Between a robot's 44 x 50 mm circuit board and the battery box below it, something must carry the board and take 10 N presses on two buttons. From the board's centre, with x to the left and y to the rear, the buttons are at (16.4, 14.6) and (9, 19). Solder tails hang 1.4 mm down: at x = ±14.1 to ±19.9, y = -2.5 to 11.5; in a field from x = -2 to 6, y = 8.7 to 17.7; along x = -8.3 to -6.7 from y = 8.7 to 20.4; and one at (14.15, 17.85). The box's top is flat to x = ±17.5. A rubber band 1.1 mm thick crosses it from y = 20.9 to 24.1, and another presses the board down at y = -18.6. Board and support lift off together whenever the cells are changed. Indoor use, 300 a year.

Solder tails and hard presses call for a firm foam sheet, 3 mm thick, adhesive on its upper face only. It stays on the board and lifts off the box. Laser cutting makes any outline without a tool.

Three millimetres leaves 1.6 mm under the tails and room for the band beneath the board. The pad is 34 mm wide, within the box's flat top. It runs from y = -23, under the front band, to y = 20.6, just short of the rear one, and so lies below both buttons.

Openings clear the tails: a notch 4.25 mm deep in each side, a window of 10.5 x 11.5 mm, a 4 mm slot open to the rear, and a 2.5 mm square hole for the single leg. The thinnest web, behind that hole, is 1.5 mm, half the foam's thickness. Corners are rounded by 1 mm. About 1,160 mm² remains, so a 10 N press averages under 0.01 MPa.

The part in CadQuery (millimetres):

```python
"""Board pad."""

import cadquery as cq

BUTTONS, START_LEG = [(16.4, 14.6), (9, 19)], (-2.25, 3.25)
PAD_W, PAD_FRONT, PAD_REAR, PAD_T, PAD_R = 34, -23, 20.6, 3, 1
PAD_NOTCH, PAD_NOTCH_Y, PAD_WINDOW, PAD_WINDOW_AT, PAD_HOLE_W = (8.5, 16.5), 4.5, (10.5, 11.5), (2, 13.2), 2.5
PAD_SLOT_W, PAD_SLOT_AT = 4, (-7.5, 7.5)

outline = (
    cq.Sketch()
    .push([(0, (PAD_FRONT + PAD_REAR) / 2)])
    .rect(PAD_W, PAD_REAR - PAD_FRONT)
    .push([(-PAD_W / 2, PAD_NOTCH_Y), (PAD_W / 2, PAD_NOTCH_Y)])  # room for the tails of headers and battery socket
    .rect(*PAD_NOTCH, mode="s")
    .push([PAD_WINDOW_AT])  # for those of serial socket and bypass capacitor
    .rect(*PAD_WINDOW, mode="s")
    .push([(PAD_SLOT_AT[0], PAD_SLOT_AT[1] + PAD_REAR / 2)])  # for those of slide switch and crystal
    .rect(PAD_SLOT_W, PAD_REAR, mode="s")
    .push([(BUTTONS[0][0] + START_LEG[0], BUTTONS[0][1] + START_LEG[1])])  # and for a leg of the start button
    .rect(PAD_HOLE_W, PAD_HOLE_W, mode="s")
    .reset()
)

pad = cq.Workplane("XY").placeSketch(outline).extrude(PAD_T).edges("|Z").fillet(PAD_R)

result = pad
```
